In a small greased gearbox, one loose gear on a fixed 1.5 mm steel pin passes the drive from a nylon idler to the acetal output gear, slowing it from 738 to 200 rpm. Both neighbours have module 0.5, a 20° pressure angle and their axis 11.17 mm from the pin. The idler has 18 teeth, unshifted, between z 9.8 and 13.9 above the gearbox's inner face; the output gear has 32 teeth, shifted −0.3, between z 14.05 and 16.5. Below on the same pin, another gear ends at z 10.3. Above, the case stops this one at z 16.82. The motor's pinion lies across the gearbox from 5.8 to 10.3 mm off the pin's axis and reaches up to z 11.45. A stalled wheel puts 0.032 N·m through the part. The yearly number is 20,000.

The spacing and the ratio together fix the teeth: 27 to meet the idler's 18, and 13 to meet the output's 32. I mould both in one piece in PA6, which runs well against the acetal output gear. The idler is nylon too, so that mesh relies on grease.

The motor's pinion decides the lower end. The 27-tooth wheel is 7.25 mm in radius and passes over it, so a 4.2 mm hub lifts the wheel to z 11.9, 0.45 mm clear. The wheel ends at 13.6, again 0.45 mm below the output gear.

The 13-tooth pinion runs on to z 16.7 and covers the output gear's full width. At stall it carries 9.75 N: 9.75 / (2.45 × 0.5 × 0.3) = 27 MPa. A shift of +0.3 keeps its teeth from being undercut. The bore is 1.62 mm, with a lead-in at the hub so that it drops over the pin easily.

CAD program (CadQuery, mm):

```python
"""Second gear."""

import math
import cadquery as cq

MODULE, PRESSURE_ANGLE, BACKLASH = 0.5, 20, 0.08
SECOND_WHEEL = (27, 0)
SECOND_PINION = (13, 0.3)
GEAR_BORE = 1.62
SECOND_Z = (10.4, 11.9, 13.6, 16.7)
LEAD_IN = 0.3


def level(z):
    return cq.Workplane("XY", origin=(0, 0, z))


def turned(point, degrees):
    c, s = math.cos(math.radians(degrees)), math.sin(math.radians(degrees))
    return (point[0] * c - point[1] * s, point[0] * s + point[1] * c)


def gear_outline(gear, z):
    """Involute spur teeth; the first stands on x."""
    teeth, shift = gear
    angle, pitch_r = math.radians(PRESSURE_ANGLE), MODULE * teeth / 2
    base_r, root_r = pitch_r * math.cos(angle), pitch_r - MODULE * (1.25 - shift)
    tip_r = pitch_r + MODULE * (shift + (0.8 if teeth < 10 else 1))  # the smallest pinions are cropped
    half_tooth = (MODULE * (math.pi / 2 + 2 * shift * math.tan(angle)) - BACKLASH / 2) / (2 * pitch_r)

    def flank(r, k, side):
        roll = math.acos(min(1, base_r / r))
        half = half_tooth + math.tan(angle) - angle - math.tan(roll) + roll
        return turned((r, 0), 360 * k / teeth + side * math.degrees(half))

    start_r = max(base_r, root_r) if base_r > root_r + 0.1 else root_r
    mid_r = (start_r + tip_r) / 2
    outline = level(z).moveTo(*flank(root_r, 0, -1))
    for k in range(teeth):
        if k > 0:
            outline = outline.lineTo(*flank(root_r, k, -1))
        if start_r > root_r:
            outline = outline.lineTo(*flank(start_r, k, -1))
        outline = (
            outline.threePointArc(flank(mid_r, k, -1), flank(tip_r, k, -1))
            .lineTo(*flank(tip_r, k, 1))
            .threePointArc(flank(mid_r, k, 1), flank(start_r, k, 1))
        )
        if start_r > root_r:
            outline = outline.lineTo(*flank(root_r, k, 1))
    return outline.close()


hub, under, step, end = SECOND_Z
gear = (
    level(hub).circle(4.2 / 2).extrude(under - hub)
    .union(gear_outline(SECOND_WHEEL, under).extrude(step - under))
    .union(gear_outline(SECOND_PINION, step).extrude(end - step))
    .cut(level(hub).circle(GEAR_BORE / 2).extrude(end - hub))
)

result = gear.faces("<Z").edges(cq.selectors.RadiusNthSelector(0)).chamfer(LEAD_IN)
```
